Joins a coolant hose to the rear of a coupling's valve body, and clamps the valve's stem support in place. Datum: the valve body's rear end face, positive toward the hose.

- Valve body: male M20 x 1 from -6.9 to 0. A 19 x 1.5 O-ring lies from -11.8 to -9.8 on a 21.4 mm land, in a groove with a 19 mm floor. A neck face stands at -12.9.
- Stem support: 18.6 mm disc, 0 to +3, with windows inside a 10.8 mm circle. It must be clamped hard at 15 Nm.
- Hose: push-on, 12.7 mm bore, no clamp.
- Collar at the hose's cut end: 15.7 mm hole in a 1.2 mm floor, snapped on from the hose side.
- The stem's end is rolled over from the hose side, with a tool up to 9 mm across.
- 11.4 l/min of water-glycol, 10 bar working, 30 bar burst.
- Room: 32 mm in diameter, up to +43.
- Quantity: 50,000 a year.

The clamp decides the front end. The floor meets the support 3 mm behind the body's end, while the adapter's front edge stays 0.2 mm off the neck, so the clamping force goes through the support alone.

A 21.5 mm gland bore squeezes the O-ring 17%, and a 0.8 mm lead-in lets the ring enter uncut. The thread ends in a 2 mm relief.

The piece is turned from stainless 304 bar. Its hexagon, 25 mm across flats, is milled while the tail is still solid.

Two barbs of 15.2 mm on a 13 mm root stretch the hose by 20%. Their steep backs face the hexagon and resist pull-off; their long slopes face the oncoming hose. The 9.5 mm bore passes the rolling tool and leaves a 1.75 mm wall under the hose. A cone leads the flow into it from the windows.

At the tail's foot, a 15.6 mm groove behind a 16.3 mm bead holds the collar.

The part in OpenSCAD (millimetres):

```openscad
/*
Hose adapter.

The origin is on the axis at the adapter's front edge, which is -12.7 from the brief's datum; Z points toward the hose.
BODY_Z, SUPPORT_Z and ADAPTER_Z are heights above the coupling's mouth.
*/

$fn = 96;

EPS = 0.01;
EDGE = 0.2;
LEAD = 0.5;
ROUND = 0.4;
PITCH = 1;
RELIEF = 2;
FLOW_D = 9.5;
KEEPER_L = 8.1;
KEEPER_Z = 4.5;
KEEPER_STROKE = 5.8;
GUIDE_L = 4.1;
BODY_Z = KEEPER_Z + KEEPER_L + KEEPER_STROKE - GUIDE_L;
NECK_END = 23.8;
BODY_L = 36.7;
BODY_THREAD = 20;
GLAND_D = 21.5;
NECK_GAP = 0.2;  // the adapter stays clear of the neck, and clamps the stem support on the body's end
SUPPORT_SEAT_D = BODY_THREAD - 1.1 * PITCH;
SUPPORT_T = 3.8;
SPIGOT_L = 0.8;
SUPPORT_Z = BODY_Z + BODY_L - SPIGOT_L;
ADAPTER_Z = BODY_Z + NECK_END + NECK_GAP;
ADAPTER_L = 44.8;
HEX_AF = 25;
HEX_D = 26.5;
HEX_L = 17.2;
HEX_CHAMFER = 1.4;
ROOT_D = 13;
CREST_D = 15.2;
CREST_L = 0.6;
BARB_L = 3.6;
BARBS = [27.9, 37.3];
SEAT_D = 15.6;
SEAT_L = 1.4;
BEAD_D = 16.3;
BEAD_L = 1.4;  // the collar snaps over the bead
GLAND_L = 4.1;
SEAL_LEAD = 0.8;
ADAPTER_THREAD_END = 11.7;
CONE_D = 12.5;
CONE_L = 4;
SUPPORT_FLOOR = SUPPORT_Z + SUPPORT_T - ADAPTER_Z;
BEAD = HEX_L + SEAT_L;

// Revolves (diameter, z) corners, listed from front to rear, about the axis.
module revolved(profile) {
    rotate_extrude()
        polygon(concat(
            [[0, profile[0][1]]],
            [for (p = profile) [p[0] / 2, p[1]]],
            [[0, profile[len(profile) - 1][1]]]
        ));
}

// (diameter, z) points of a quarter round centred at diameter d and height z.
function arc(d, z, start, end, steps = 16) = [
    for (i = [0:steps])
        let (a = start + (end - start) * i / steps)
        [d + 2 * ROUND * cos(a), z + ROUND * sin(a)]
];

// The hose tail's root behind the bead, and its tip.
ROOT_ROUND = arc(ROOT_D + 2 * ROUND, BEAD + BEAD_L + ROUND, 270, 180);
TIP_ROUND = arc(ROOT_D - 2 * ROUND, ADAPTER_L - ROUND, 0, 90);

ADAPTER_HEX = [
    [HEX_D - 2 * HEX_CHAMFER, 0],
    [HEX_D, HEX_CHAMFER],
    [HEX_D, HEX_L - HEX_CHAMFER],
    [HEX_D - 2 * HEX_CHAMFER, HEX_L]
];
ADAPTER_FOOT = concat(
    [
        [SEAT_D, HEX_L],
        [SEAT_D, BEAD],
        [BEAD_D, BEAD],
        [BEAD_D, BEAD + 2 * EDGE],
        [CREST_D, BEAD + BEAD_L]
    ],
    ROOT_ROUND
);
ADAPTER_BARBS = [
    for (z = BARBS)
        each [[ROOT_D, z], [CREST_D, z], [CREST_D, z + CREST_L], [ROOT_D, z + BARB_L]]
];
ADAPTER_BORE = [
    [GLAND_D + SEAL_LEAD, -EPS],
    [GLAND_D + SEAL_LEAD, 0],
    [GLAND_D, SEAL_LEAD],
    [GLAND_D, GLAND_L],
    [BODY_THREAD, GLAND_L + (GLAND_D - BODY_THREAD) / 2],
    [BODY_THREAD, ADAPTER_THREAD_END],
    [BODY_THREAD + EDGE, ADAPTER_THREAD_END],
    [BODY_THREAD + EDGE, ADAPTER_THREAD_END + RELIEF],
    [SUPPORT_SEAT_D, ADAPTER_THREAD_END + RELIEF],
    [SUPPORT_SEAT_D, SUPPORT_FLOOR],
    [CONE_D, SUPPORT_FLOOR],
    [FLOW_D, SUPPORT_FLOOR + CONE_L],
    [FLOW_D, ADAPTER_L - LEAD],
    [FLOW_D + 2 * LEAD, ADAPTER_L],
    [FLOW_D + 2 * LEAD, ADAPTER_L + EPS]
];

module hexagon() {
    translate([0, 0, -EPS])
        cylinder(d = HEX_AF / cos(30), h = ADAPTER_L + 2 * EPS, $fn = 6);
}

module adapter() {
    difference() {
        intersection() {
            revolved(concat(ADAPTER_HEX, ADAPTER_FOOT, ADAPTER_BARBS, TIP_ROUND));
            hexagon();
        }
        revolved(ADAPTER_BORE);
    }
}

adapter();
```
